- Carries the lever mechanism that pulls a drum's snares on. Datum: x = 0 on the slider's centre line, y = 0 at the lever's pivot height; the drum's skin has a 125.5 mm radius.
- Moving plates run just in front of a plane 13 mm off the skin.
- Slider: guided by two 4.5 mm pins at (0, -12) and (0, 36) when up. It falls 11 mm, and the upper pin must then meet a stop.
- Lever: on a fixed rivet with a 3 mm shank at (18, 0). Its crank pin circles at 11 mm radius, from 105° down to 10°.
- Link's upper pin: (18, 35.5), falling 11 mm.
- Crank and link pins have 7 mm heads that reach 1.8 mm behind the plane.
- Drum wall: M4 holes at -11.5° and 22.5°, y = 7. Fittings 19 mm wide stand at ±30°.
- Strap pull: 110 N down, 24 mm off the skin.
- Outdoors, greased; 6,000 a year.

One flat plate has to guide everything, so the base is a bridge of 2 mm S355 steel, blanked with all its slots in one die, bent and chromed. Its front face is 13 mm off the skin, which leaves 11 mm behind it for pin heads.

The strap pulls 24 mm out from the wall and tries to tip the base about its two screws. The feet reach 37 mm above and below them, so the screws together feel only 110 x 24 / 37 = 71 N from this.

Two 4.8 mm slots guide the slider's pins. The lower has spare length at both ends. The upper ends exactly where its pin has fallen 11 mm, and so is the stop.

The heads of the crank and link pins lie within the plate's thickness. They run in 7.8 mm slots, one curved about the pivot and one straight, which keeps the mechanism flat. A 3.2 mm hole takes the pivot rivet.

The part in FreeCAD (millimetres):

```python
"""Strainer base."""

from math import cos, degrees, radians, sin, sqrt, tan

import FreeCAD as App
import Part
from FreeCAD import Vector

SHELL_R = 125
WRAP_T = 0.5
WRAP_R = SHELL_R + WRAP_T
M4_CLEAR = 4.5
SHEET_T, BEND_R, TOE, FOOT_ROUND = 2, 2, 5.5, 2.5
PIVOT_X = 18
DECK = 13
PLAY = 0.15
BASE_STANCE = ((-14, -11.5, 9), (39, 22.5, 8.5))
BASE_Y, BASE_H = 7, 74
CRANK, LINK_L, PAST_CENTRE, THROW = 11, 25, 15, 95
GUIDES_Y = (-12, 36)  # far apart against the link's offset, so that the slider cannot cock
RIVET_HOLE, SHOULDER_HOLE, HEAD_SLOT, SLOT_SPARE = 3.2, 4.8, 7.8, 1.5


def polar(radius, angle):
    return Vector(radius * cos(radians(angle)), radius * sin(radians(angle)), 0)


CRANK_PIN = polar(CRANK, 90 + PAST_CENTRE)
EAR_Y = CRANK_PIN.y + sqrt(LINK_L**2 - CRANK_PIN.x**2)
OPEN_PIN = polar(CRANK, 90 + PAST_CENTRE - THROW)
STROKE = EAR_Y - OPEN_PIN.y - sqrt(LINK_L**2 - OPEN_PIN.x**2)


def bent(points, t, radius):
    """The section of a sheet of thickness t along a centre line; radius is inside the bends."""
    runs = [(b - a).normalize() for a, b in zip(points, points[1:])]

    def face(offset):
        normals = [Vector(-d.z, 0, d.x) * offset for d in runs]
        line = []
        last = points[0] + normals[0]
        for i, p in enumerate(points[1:-1]):
            half = runs[i].getAngle(runs[i + 1]) / 2
            reach = (radius + t / 2) * tan(half)
            start = p - runs[i] * reach + normals[i]
            end = p + runs[i + 1] * reach + normals[i + 1]
            inward = (runs[i + 1] - runs[i]).normalize()
            centre = p + inward * ((radius + t / 2) / cos(half))
            middle = centre - inward * (start - centre).Length
            line += [Part.LineSegment(last, start), Part.Arc(start, middle, end)]
            last = end
        line.append(Part.LineSegment(last, points[-1] + normals[-1]))
        return line

    there, back = face(t / 2), face(-t / 2)
    section = (
        there
        + [Part.LineSegment(there[-1].EndPoint, back[-1].EndPoint)]
        + back[::-1]
        + [Part.LineSegment(back[0].StartPoint, there[0].StartPoint)]
    )
    return Part.Face(Part.Wire([edge.toShape() for edge in section]))


def aside(angle, y=0):
    """A place on the wrap beside a fitting's origin."""
    return App.Placement(
        Vector(0, y, 0), App.Rotation(Vector(0, 1, 0), angle), Vector(0, 0, -WRAP_R)
    )


def saddle(stance, deck):
    """The centre line (x, z) of a bracket that bridges the wall, from screw to screw."""
    sides = []
    for knee, angle, heel in stance:
        foot = [
            aside(angle).multVec(Vector(x, 0, SHEET_T / 2))
            for x in (0, heel if knee < 0 else -heel)
        ]
        sides.append(foot + [Vector(knee, 0, deck - SHEET_T / 2)])
    return sides[0] + sides[1][::-1]


def bracket(stance, deck, height, y):
    """A bridge with a foot at each end."""
    section = bent(saddle(stance, deck), SHEET_T, BEND_R)
    section.translate(Vector(0, y - height / 2, 0))
    part = section.extrude(Vector(0, height, 0))

    right_foot = Part.makeBox(TOE, height, SHEET_T, Vector(0, -height / 2, 0))
    corners = [
        edge
        for edge in right_foot.Edges
        if edge.BoundBox.XMin > TOE - 0.01 and edge.BoundBox.ZLength > SHEET_T / 2
    ]
    right_foot = right_foot.makeFillet(FOOT_ROUND, corners)
    left_foot = right_foot.mirror(Vector(0, 0, 0), Vector(1, 0, 0))

    feet, screws = [], []
    for foot, (_, angle, _) in zip((left_foot, right_foot), stance):
        screw = Part.makeCylinder(M4_CLEAR / 2, 2 * SHEET_T, Vector(0, 0, -SHEET_T))
        foot.Placement = screw.Placement = aside(angle, y)
        feet.append(foot)
        screws.append(screw)
    return part.fuse(feet).removeSplitter().cut(screws)


def guide_slots():
    """Two guides for the slider, of which the upper stops its fall, and room for the head of the link's upper rivet."""
    slots = []
    for x, y, width, spare in (
        (0, GUIDES_Y[0], SHOULDER_HOLE, 1),
        (0, GUIDES_Y[1], SHOULDER_HOLE, -PLAY),
        (PIVOT_X, EAR_Y, HEAD_SLOT, 1),
    ):
        r = width / 2
        low, high = y - STROKE - spare, y + SLOT_SPARE
        a, b = Vector(x + r, low, DECK), Vector(x + r, high, DECK)
        c, d = Vector(x - r, high, DECK), Vector(x - r, low, DECK)
        outline = [
            Part.LineSegment(a, b),
            Part.Arc(b, Vector(x, high + r, DECK), c),
            Part.LineSegment(c, d),
            Part.Arc(d, Vector(x, low - r, DECK), a),
        ]
        face = Part.Face(Part.Wire([edge.toShape() for edge in outline]))
        slots.append(face.extrude(Vector(0, 0, -SHEET_T)))
    return slots


def crank_slots():
    """The pivot's hole, and room for the head of the crank pin's rivet."""
    over = degrees(SLOT_SPARE / 2 / CRANK)
    start = 90 + PAST_CENTRE + over
    end = start - THROW - 2 * over
    middle = (start + end) / 2
    inner, outer = CRANK - HEAD_SLOT / 2, CRANK + HEAD_SLOT / 2
    end_tip = polar(CRANK, end) + polar(HEAD_SLOT / 2, end - 90)
    start_tip = polar(CRANK, start) + polar(HEAD_SLOT / 2, start + 90)
    outline = [
        Part.Arc(polar(outer, start), polar(outer, middle), polar(outer, end)),
        Part.Arc(polar(outer, end), end_tip, polar(inner, end)),
        Part.Arc(polar(inner, end), polar(inner, middle), polar(inner, start)),
        Part.Arc(polar(inner, start), start_tip, polar(outer, start)),
    ]
    face = Part.Face(Part.Wire([edge.toShape() for edge in outline]))
    face.translate(Vector(PIVOT_X, 0, DECK))
    pivot = Part.makeCylinder(RIVET_HOLE / 2, SHEET_T, Vector(PIVOT_X, 0, DECK - SHEET_T))
    return [pivot, face.extrude(Vector(0, 0, -SHEET_T))]


base = bracket(BASE_STANCE, DECK, BASE_H, BASE_Y).cut(guide_slots() + crank_slots())

result = base
Part.show(result)
```
